A rover's camera bar, 644 mm wide, tilts on a yoke, and its back needs a cover against ash and rain. This part is the left half. From the tilt axis at mid-bar, two posts stand at 45 and 222 mm out, both 43 mm up; they end 90 mm behind the axis in M3 threads for 10 mm screws. The front cover ends 14 mm ahead of the axis below height 4 and 40 mm ahead above height 30. At that joint the bar spans heights -45 to 66, and ends in a round pod of 144 mm diameter centred 250 out and 36 up. A yoke arm fills 72 to 86 mm out, entering from below while the bar tilts 40° up and 45° down. The yoke's hub, 82 mm in diameter, stands under mid-bar, its top 72 mm below the axis. Cables enter from below at mid-bar. Two covers a year, each removable from behind.

The hood continues the front cover's section and draws it in toward the back. Its wall is 2 mm of PA12, powder-printed, because a double-curved shell made twice a year doesn't repay a mould. Paint closes the surface.

Two screws hold it. At each post an 11 mm boss runs forward from the back wall and rests on the post's end. The screw head sits in a 7 mm well with 4 mm of nylon under it, so a 10 mm screw reaches 6 mm into the thread. Wells of different depth let the same screw serve the shallow bar and the deeper pod.

The slot below is 18 mm wide for the 14 mm arm and runs 74 mm back, so the bar can tilt through its whole range. A second slot at mid-bar lets the cables in. The edge follows the stepped joint with a 0.6 mm gap, enough for print tolerance and paint; on the slope of the step it opens to 1.3 mm.

Left open, this joint and the 0.6 mm one to the right half at mid-bar would let rain and falling ash in over the cameras. So once the covers are screwed on, 25 mm stretchable weatherproof tape goes over both joints, with almost 12 mm to stick to on either side of even the widest gap. It follows the pod's curve, is kept clear of the slots and is renewed whenever a half comes off.

The model, in CadQuery:

```python
"""Left hood."""

import cadquery as cq

WALL = 2
ARM_X = 72
ARM_T = 14
POD_X, POD_Z, FACE_Y, BACK_Y, BLEND_R = 250, 36, -61, 102, 25
HEAD_SEAM_JOG, HEAD_SEAM = [(-14, 4), (-40, 30)], .6  # y, z: the seam steps forward on the side of each pod; tape covers its gap
HEAD_ROWS = [(-76, 70, -38, 58), (-20, 72, -45, 66), (50, 68, -35, 66), (124, 57, -4, 58)]  # y, pod radius, the bar's bottom and top
STAYS = [(45, 43), (222, 43)]
STAY_Y = 90
CLEAR = {2: 2.4, 2.5: 2.7, 3: 3.4, 4: 4.5, 5: 5.5}


def head_section(y, r, low, high, wall):
    points = [
        (-1 - wall, low + wall),
        (165, low + wall),
        (POD_X, POD_Z - r + 44 + wall),
        (POD_X, high - wall),
        (-1 - wall, high - wall),
    ]
    section = (
        cq.Sketch()
        .push([(POD_X, POD_Z)])
        .circle(r - wall)
        .reset()
        .polygon([*points, points[0]])
        .clean()
        .vertices(cq.selectors.BoxSelector((170, -200, -1), (POD_X, 200, 1)))
        .fillet(BLEND_R + wall)
        .reset()
        .vertices(cq.selectors.NearestToPointSelector((165, low, 0)))
        .fillet(40 - wall)
        .reset()
    )
    return section.moved(cq.Location(cq.Vector(0, y, 0), cq.Vector(1, 0, 0), 90))


def head(wall=0):
    """The left half of the camera bar, or the room inside that wall. The pod stands proud of the bar at the back."""
    back, r1, *_ = HEAD_ROWS[-1]
    wires = [face.outerWire() for row in HEAD_ROWS for face in head_section(*row, wall)]
    half = cq.Workplane(obj=cq.Solid.makeLoft(wires))
    end = (
        cq.Workplane("ZY", origin=(POD_X, 0, POD_Z))
        .polyline([
            (0, back - .5 - wall),
            (r1 - 5 - wall / 2, back - .5 - wall),
            (r1 + 14 - wall / 2, BACK_Y - wall),
            (300, BACK_Y - wall),
            (300, back + 4.5),
            (0, back + 4.5),
        ])
        .close()
        .revolve(360, (0, 0), (0, 1))
    )
    return half.cut(end)


def make_left_hood():
    # the wall behind the seam
    low, high = ((y + HEAD_SEAM / 2, z + HEAD_SEAM) for y, z in HEAD_SEAM_JOG)
    behind = (
        cq.Workplane("YZ", origin=(HEAD_SEAM / 2, 0, 0))
        .polyline([(200, -100), (200, 200), (high[0], 200), high, low, (low[0], -100)])
        .close()
        .extrude(400)
        .edges("|X")
        .fillet(20)
    )
    shell = head().intersect(behind).cut(head(WALL))

    # the slots of the yoke's arm and of the cable
    arm_slot = cq.Workplane("XY").box(ARM_T + 4, 75 - FACE_Y, 40, centered=False).translate((ARM_X - 2, FACE_Y - 1, -60))
    cable_slot = cq.Workplane("XY").box(9, 102, 40, centered=False).translate((-1, -52, -60))
    shell = shell.cut(arm_slot).cut(cable_slot)

    for (x, z), back in zip(STAYS, (BACK_Y, HEAD_ROWS[-1][0] - .5)):
        stay = cq.Workplane("ZX", origin=(x, STAY_Y, z))
        shell = (
            shell
            .union(stay.circle(11 / 2).extrude(back - 1 - STAY_Y))
            .cut(cq.Workplane("ZX", origin=(x, STAY_Y, z)).circle(CLEAR[3] / 2).extrude(back - STAY_Y))
            .cut(cq.Workplane("ZX", origin=(x, STAY_Y + 4, z)).circle(7 / 2).extrude(back + 1 - STAY_Y - 4))
        )
    return shell


result = make_left_hood()
```
